- Outer half of a toy robot's left arm, from shoulder to wrist, with the elbow always bent.
- Datum: middle of the shoulder's inner face; x outward, y back, z up, in mm.
- The inner half meets it on the plane x = 7.5 - 0.15 z. It has two sockets, 4.5 across and 1 deep, with 2.4 holes for 2.2 tapping screws that reach 6.5 past the sockets' floors, at (y, z) = (3, -13) and (-0.2, -33.5).
- The hand turns about an axis through (13.5, -7, -40.5) that points forward and 48° down. From there it has a 7.2 bore for 1.8, a 9.5 seat for a rubber ring to 3.7, then a chamber 14 wide to 7.
- A black disc, 19.5 across, sits at (17.3, -0.5, 0.3) and faces 23° upward, on a level 3.5 peg.
- Pull on the hand: 90 N at the knuckles, 12.5 along the hand's axis from the point above, directly away from (13.5, 0, 0) in the shoulder; shared with the inner half.
- Yearly need: 100,000.

This half is what people see, so I keep every screw out of its face. It is a white ABS shell with 1.6 mm walls, open toward the leaning seam so that it draws straight off its core.

Two 4.3 mm bosses grow from the inside and pass the seam by 1 mm. They enter the inner half's sockets and hold the halves in line. Their screw holes are blind, 7.8 mm deep, and open only inward.

At the wrist stands half of a solid 7 mm spigot, with half of an 11 mm collar beyond the ring's seat. The seat is 9.5 mm, so the hand can turn but can't come off. The pull of 90 N runs 25° off the spigot's axis and passes its root at 5.25 mm, so it bends the spigot too. Across the whole spigot, 82 N on 38 mm² is 2.1 MPa, and 473 N mm on a section modulus of 33.7 mm³ adds 14 MPa. ABS yields at about 40 MPa, 2.5 times the sum of 16.

The weak spot is the forearm's 1.6 mm end wall, on which the spigot stands. Take it as a flat plate, held round its 13 mm inside width, with the 7 mm spigot as a stiff middle. The moment bends it to 0.98 x 473 / (6.5 x 1.6²) = 28 MPa, and the straight pull adds 0.36 x 82 / 1.6² = 11 MPa. That is 39 MPa, so as drawn the wall has no margin against yield. It must grow inward to 2.5 mm, in the inner half too, which brings it down to 16 MPa.

The top of the shoulder is cut flat at 23° for the disc. Behind the flat a boss with a level 3.6 mm hole takes its peg, along the mould's draw in spite of the lean.

The model, in build123d:

```python
"""Arm left outer."""

import math
from functools import cache
from build123d import *

WALL = 1.6
DRAFT = 1
CORE_DRAFT = 0.6
COVE, ROOT = WALL / 2, 0.3  # radii where walls meet inside, and at the foot of a rib or pin
PLAY = 0.2  # running fits
SKIRT = 1.6  # a skin runs this far past its seam before it is trimmed
ARM_SEAM = (7.5, -0.15)
UPPER_RIM = [(0, 12.6), (-6.3, 10.9), (-10.8, 6.3), (-12.3, 0), (-11, -6.5), (-7.6, -12.5), (-6, -19), (-5.5, -27), (-2, -35), (3, -37), (8, -35), (11.5, -27), (12.2, -19), (12.5, -10), (12.5, 0), (10.9, 6.3), (6.3, 10.9)]
UPPER_OUT = dict(pole=(2, -12), crown=21.3, full=(2.2, 2.1, 3.5))
UPPER_IN = dict(pole=(0.5, 0), crown=-1, full=(3.4, 5, 1.7))
SLEEVE_Z = -20
FOREARM_PITCH = 48
WRIST = (13.5, -7, -40.5)
SLEEVE = [(3.2, SLEEVE_Z, 0, 10.3, 9.7, 12.6), (3.1, -24.5, 6, 9.9, 9.2, 11.9), (2, -29.5, 19, 9.5, 8.8, 11), (-0.6, -34, 32, 8.9, 8.4, 9.8), (-3.8, -37.4, 40, 8.4, 8.2, 8.8), (*WRIST[1:], 90 - FOREARM_PITCH, 8.1, 8.1, 8.1)]  # y, z, tilt, half depth, width inward and outward
CAP_AT = (17.3, -0.5, 0.3)
CAP_TILT = 23
PILOT = 1.8  # at its mouth
CLEAR = 2.4
BOSS = 4.3
WELL = 4.8
WELL_BOSS = 7.4
FLOOR = 1.5  # under a screw's head
SPIGOT = 1  # a limb's bosses enter the wells of its other half
ARM_SCREWS = [(3, -13), (-0.2, -33.5)]
JOURNAL, CRANK_SEAT, KEY_D, KEY_FLATS = 13, 8, 6, 4.6
JOURNAL_ROOT = 0.6
BEARING_X = -4.7  # inner face of the shoulder's bearing
CRANK_X = (BEARING_X - PLAY, -6.4, -10.4)  # back, floor and rim
PEG_D = 3.6  # of the caps
WRIST_D = 7
FAR = 120


def rise(angle):
    return math.tan(math.radians(angle))


def spot(axis, u, v, h):
    """The point h along the axis; u and v are the two other coordinates, in the order x, y, z."""
    return Vector(*{"x": (h, u, v), "y": (u, h, v), "z": (u, v, h)}[axis])


def inset(points, by):
    """A polygon with every side moved inward."""
    turn = math.copysign(1, sum(a[0] * b[1] - a[1] * b[0] for a, b in zip(points, points[1:] + points[:1])))
    moved = []
    for before, here, after in zip(points[-1:] + points[:-1], points, points[1:] + points[:1]):
        a, b = (Vector(*here) - Vector(*before)).normalized(), (Vector(*after) - Vector(*here)).normalized()
        step = (a + b) * (turn * by / (1 + a.dot(b)))
        moved.append((here[0] - step.Y, here[1] + step.X))
    return moved


def evenly(rim, by=0.0, count=40):
    """Points at even steps on the smooth curve through a rim, moved inward."""
    curve = Edge.make_spline([Vector(*p) for p in rim], periodic=True)
    return inset([tuple(curve.position_at(k / count))[:2] for k in range(count)], by)


def ring(points):
    return Wire([Edge.make_spline(points, periodic=True, parameters=list(range(len(points) + 1)))])


def dome(axis, rim, seam, pole, crown, full, wall=0.0, count=40):
    """Half a sculpted body, lofted along the axis from its rim on the seam to its crown over the pole.
    seam: its place at v = 0 and its lean. full: how square it is sideways, upward and downward (2 is an ellipse).
    With wall: the room inside. Every section lies within the one before, so it has draft all over."""
    points, way = evenly(rim, wall, count), math.copysign(1, crown - seam[0])
    crown -= way * wall
    depth, mean = abs(crown - seam[0] - seam[1] * pole[1]), sum(full) / 3
    levels = [-(SKIRT + 0.3 * wall) / depth, *(1 - (1 - t) ** mean for t in (0.04, 0.1, 0.17, 0.25, 0.34, 0.44, 0.55, 0.66, 0.77, 0.87, 0.95))]
    with BuildPart() as body:
        sections = []
        for g in levels:
            section = []
            for u, v in points:
                du, dv = u - pole[0], v - pole[1]
                reach = math.hypot(du, dv)
                n = full[0] + ((full[1] if dv > 0 else full[2]) - full[0]) * (dv / reach) ** 2
                size = (1 - max(g, 0) ** n) ** (1 / n) * (1 - g * depth * rise(2 * DRAFT) / reach)
                v = pole[1] + dv * size
                section.append(spot(axis, pole[0] + du * size, v, (seam[0] + seam[1] * v) * (1 - g) + crown * g))
            sections.append(Face(ring(section)))
        loft(sections)
    return body.part


def prism(axis, points, start, end, draft=0.0, radius=0.0):
    """A polygon drawn out along the axis; it narrows from start to end by the draft. radius rounds its corners."""
    with BuildPart() as body:
        with BuildSketch(Plane(spot(axis, 0, 0, start), spot(axis, 1, 0, 0), spot(axis, 0, 0, -1 if axis == "y" else 1))) as outline:
            Polygon(*points, align=None)
            if radius:
                fillet(outline.vertices(), radius)
        face = outline.sketch.face()
        if face.normal_at().dot(spot(axis, 0, 0, end - start)) < 0:
            face = -face
        extrude(face, abs(end - start), taper=draft)
    return body.part


def slab(axis, us, vs, start, end, draft=0.0, radius=0.0):
    return prism(axis, [(us[0], vs[0]), (us[1], vs[0]), (us[1], vs[1]), (us[0], vs[1])], start, end, draft, radius)


def turned(axis, at, profile):
    """A round body about a line along the axis; profile: (radius, place) from one end to the other."""
    u, v = at
    corners = [spot(axis, u, v, profile[0][1]), *(spot(axis, u + 0.6 * r, v + 0.8 * r, h) for r, h in profile if r), spot(axis, u, v, profile[-1][1])]
    with BuildPart() as body:
        revolve(Face(Wire.make_polygon(corners)), Axis(corners[0], spot(axis, 0, 0, 1)))
    return body.part


def post(axis, at, d, tip, root, draft=CORE_DRAFT):
    """A boss, peg or core pin: d across at its tip, and wider toward its root."""
    return turned(axis, at, [(d / 2, tip), (d / 2 + abs(root - tip) * rise(draft), root)])


def beyond(axis, seam, way, shift=0.0):
    """All that lies on one side of a seam."""
    corners = [spot(axis, u, v, seam[0] + seam[1] * v + shift) for u, v in ((-FAR, -FAR), (FAR, -FAR), (FAR, FAR), (-FAR, FAR))]
    return Solid.extrude(Face(Wire.make_polygon(corners)), spot(axis, 0, 0, way * FAR))


def pilot(axis, at, mouth, floor):
    """The cored hole for a tapping screw, with its lead-in."""
    way = math.copysign(1, floor - mouth)
    return turned(axis, at, [(CLEAR / 2, mouth - way * 0.05), (PILOT / 2, mouth + way * 0.4), (PILOT / 2 - abs(floor - mouth) * rise(CORE_DRAFT), floor)])


def well(axis, at, meet, out, socket=2.0):
    """The well for a screw's head, its hole, and the socket for the boss of the other half."""
    way = math.copysign(1, out - meet)
    seat = meet + way * FLOOR
    mouth = [(BOSS / 2 + 0.15, meet - way * socket), (BOSS / 2 + 0.08, meet), (CLEAR / 2, meet)] if socket else [(CLEAR / 2, meet - way)]
    return turned(axis, at, [*mouth, (CLEAR / 2, seat), (WELL / 2, seat), (WELL / 2 + abs(out - seat) * rise(CORE_DRAFT), out)])


def half_shell(skin, room, trim, pads=(), bosses=(), holes=()):
    """A moulded half: its skin less the room inside and all that lies past the seam. Pads end at the seam; bosses may pass it."""
    with BuildPart() as hollow:
        add(room)
        if pads:
            add(pads, mode=Mode.SUBTRACT)
        add(trim)
        if bosses:
            add(bosses, mode=Mode.SUBTRACT)
    with BuildPart() as shell:
        add(skin)
        add(hollow.part, mode=Mode.SUBTRACT)
        for group in holes:
            add(group, mode=Mode.SUBTRACT)
    return shell.part


def arm_seam(z):
    return ARM_SEAM[0] + ARM_SEAM[1] * z


def sleeve_body(side, wall=0.0):
    """The bent forearm: ovals whose front and back lie on the seam."""
    with BuildPart() as body:
        sections = []
        for k, (y, z, tilt, deep, *widths) in enumerate(SLEEVE):
            c, s = math.cos(math.radians(tilt)), math.sin(math.radians(tilt))
            end, points = (k == 0) - (k == len(SLEEVE) - 1), []
            for turn in (step * math.pi / 6 for step in range(12)):
                r, out = (deep - wall) * math.sin(turn), -(widths[side > 0] - wall) * math.cos(turn)
                along = end * (wall + out * rise(DRAFT))
                points.append(Vector(arm_seam(z - r * s - along * c) + side * out, y + r * c - along * s, z - r * s - along * c))
            sections.append(Face(ring(points)))
        loft(sections)
    return body.part


def cap_place():
    return Location(CAP_AT, (0, -CAP_TILT, 0))


@cache
def arm_body(side, wall=0.0):
    with BuildPart() as body:
        add(dome("x", UPPER_RIM, ARM_SEAM, wall=wall, count=32, **(UPPER_IN if side < 0 else UPPER_OUT)))
        add(beyond("z", (SLEEVE_Z - 1 - 2 * wall, 0), -1), mode=Mode.SUBTRACT)
        add(sleeve_body(side, wall))
        add(beyond("x", (wall, 0), -1) if side < 0 else cap_place() * beyond("x", (-wall, 0), 1), mode=Mode.SUBTRACT)
    return body.part


def wrist_place():
    return Location(WRIST, (FOREARM_PITCH - 90, 0, 0))


def shoulder_key(start, end, by, draft=0.0):
    with BuildPart() as key:
        with BuildSketch(Plane.YZ.offset(start)):
            Circle(KEY_D / 2 + by)
            Rectangle(2 * KEY_D, KEY_FLATS + 2 * by, mode=Mode.INTERSECT)
        extrude(amount=end - start, taper=draft)
    return key.part


@cache
def arm_half(side):
    r, out = WRIST_D / 2, 25 if side > 0 else -2
    with BuildPart() as skin:
        add(arm_body(side))
        add(wrist_place() * Rot(0, 0, 90 + 90 * side) * turned("z", (0, 0), [(r, 1), (r, -4), (r + 2, -4.2), (r + 2, -5.5), (0.5, -6)]))
        if side < 0:
            journal = [(JOURNAL / 2 - 0.05, BEARING_X + 0.1), (JOURNAL / 2, -JOURNAL_ROOT), (JOURNAL / 2 + JOURNAL_ROOT + 0.1, 0.1), (JOURNAL / 2, 0.5)]
            add([turned("x", (0, 0), journal), post("x", (0, 0), CRANK_SEAT - 0.05, CRANK_X[1] - 0.1, BEARING_X + 0.5)])
            add(shoulder_key(CRANK_X[1], CRANK_X[2] + 0.15, 0.02, CORE_DRAFT))
    trim = beyond("x", ARM_SEAM, -side)
    meets = [(at, arm_seam(at[1]) - SPIGOT) for at in ARM_SCREWS]
    if side < 0:
        pads = [post("x", at, WELL_BOSS, meet + 4, out) for at, meet in meets]
        pads += [post("x", (0, 0), JOURNAL - 0.4, 6.8, out), slab("x", (-15, 15), (-0.8, 0.8), out, 6.5, CORE_DRAFT), slab("x", (0.6, 2.6), (-11, 15), out, 7.5, CORE_DRAFT)]
        with BuildPart() as core:
            add(post("x", (0, 0), JOURNAL - 4.6, -2.4, 9))
            fillet(core.faces().sort_by(Axis.X)[0].edges(), COVE)
        holes = [well("x", at, meet, out) for at, meet in meets] + [pilot("x", (0, 0), CRANK_X[2] + 0.15, -2.1), core.part]
        with BuildPart() as half:
            add(half_shell(skin.part, arm_body(side, WALL), trim, pads, holes=[holes]))
            fillet(half.edges().filter_by_position(Axis.X, WALL - 0.05, WALL + 0.05).filter_by_position(Axis.Z, -JOURNAL / 2, FAR), ROOT)
        return half.part
    pads = [post("x", CAP_AT[1:], PEG_D + 2.6, CAP_AT[0] - 6.2, out)]
    bosses = [post("x", at, BOSS, meet, out) for at, meet in meets]
    holes = [pilot("x", at, meet, meet + 7.8) for at, meet in meets] + [post("x", CAP_AT[1:], PEG_D, CAP_AT[0] - 5, out)]
    return half_shell(skin.part, arm_body(side, WALL), trim, pads, bosses, [holes])


result = arm_half(1)
```
